- Job: part of a rigid cross of two diagonals that stops a robot's tower from swaying sideways. One diagonal is whole; this piece runs from the base up to its side.
- Datum: the point where this piece's axis meets the top of its foot plate.
- Foot: a level plate, 27 mm wide. The axis leans 20.8 degrees sideways from upright, in a plane that itself leans back by 0.7 degrees.
- Whole diagonal: 25 mm square tube. The axes cross 656 mm from the datum, at 41.5 degrees.
- Both joints are permanent, and the cross has to lie flat.
- Load: 26 kg at the top, pushed sideways at 1 g, gives 360 N along each diagonal, as push or pull.
- Knocks from other robots are likely. One is needed a year.

The other diagonal is 25 mm square, so I take the same outside size. Both faces of the cross are then flush, and the cross lies flat on the welding table.

The piece is sawn from 6061-T6 tube with a 2 mm wall. Under 360 N the stress is 2 MPa, and a 637 mm length of this tube would buckle only near 27 kN. The section is far stronger than the sway needs; the spare is for knocks, and a 2 mm wall is easier to weld than a thinner one.

The cuts are what matter. The upper end stops at the other tube's side, 12.5 / sin 41.5 = 18.9 mm short of the crossing, so the axis is 637 mm long. The saw is set 48.5 degrees off square there. The foot is cut at 20.8 degrees with a bevel of 0.75 degrees, so that it stands flat on the level plate. Close joints keep the weld small.

The tube also has a vent. Welded all round at both ends, a plain tube is sealed, and its heated air would blow through the last of the weld. So a 3 mm hole is drilled through one wall before welding, 50 mm up from the foot. It is in the underside of the leaning tube: the welding table doesn't cover it there, and rain stays out.

CAD program (build123d, mm):

```python
"""Lower strut."""

import math
from build123d import *

TUBE, WALL = 25, 2
HALF = TUBE / 2
BASE_Y = 232.5
BASE_Z = 42.5
FOOT, SLOPE = (-372, 303), 59
DEPTH = 260
TOWER_T = 5
BOLT_PITCH = 25
TIE_S = (-17.5, 520, 1062.5)
STRUT_TOP_Y = 150
STRUT_LEAN = 0.7
EYE_DROP = 22
VENT_D, VENT_Z = 3, 50  # lets out the air that welding heats


def sin(angle):
    return math.sin(math.radians(angle))


def cos(angle):
    return math.cos(math.radians(angle))


def point(frame, a=0, b=0, c=0):
    return (frame * Pos(a, b, c)).position


def pair(middle):
    return middle - BOLT_PITCH / 2, middle + BOLT_PITCH / 2


TOWER = Plane((FOOT[0], 0, FOOT[1]), x_dir=(cos(SLOPE), 0, sin(SLOPE)), z_dir=(0, 1, 0)).location
STRUT_ROD_S = pair(TIE_S[2])[1]
STRUT_FRAME = Pos(point(TOWER, STRUT_ROD_S, DEPTH)) * Rot(0, STRUT_LEAN, 0)
STRUT_H = (STRUT_FRAME.position.Z - BASE_Z - HALF - TOWER_T) / cos(STRUT_LEAN) - EYE_DROP
SPLAY = math.degrees(math.atan((STRUT_TOP_Y + BASE_Y) / STRUT_H))
FOOT_BEVEL = math.degrees(math.atan(sin(STRUT_LEAN) / cos(STRUT_LEAN) / cos(SPLAY)))
STRUT_L, STRUT_CROSS, STRUT_GAP = STRUT_H / cos(SPLAY), BASE_Y / sin(SPLAY), HALF / sin(2 * SPLAY)
STRUT_CUTS = {
    "long": ((0, SPLAY, -FOOT_BEVEL), (STRUT_L, SPLAY, 0)),
    "lower": ((0, -SPLAY, -FOOT_BEVEL), (STRUT_CROSS - STRUT_GAP, 90 - 2 * SPLAY, 0)),
    "upper": ((STRUT_CROSS + STRUT_GAP, 90 - 2 * SPLAY, 0), (STRUT_L, -SPLAY, 0)),
}
which = "lower"

with BuildPart() as piece:
    with BuildSketch(Plane.XY.offset(STRUT_CUTS[which][0][0] - TUBE)):
        Rectangle(TUBE, TUBE)
        Rectangle(TUBE - 2 * WALL, TUBE - 2 * WALL, mode=Mode.SUBTRACT)
    extrude(amount=STRUT_L + 2 * TUBE)
    for (z, mitre, bevel), keep in zip(STRUT_CUTS[which], (Keep.TOP, Keep.BOTTOM)):
        split(bisect_by=Plane((0, 0, z), z_dir=(-sin(mitre) / cos(mitre), -sin(bevel) / cos(bevel), 1)), keep=keep)
    with Locations(Plane((-HALF, 0, VENT_Z), z_dir=(1, 0, 0))):  # through the underside wall only
        Cylinder(VENT_D / 2, HALF, align=(Align.CENTER, Align.CENTER, Align.MIN), mode=Mode.SUBTRACT)

result = piece.part
```
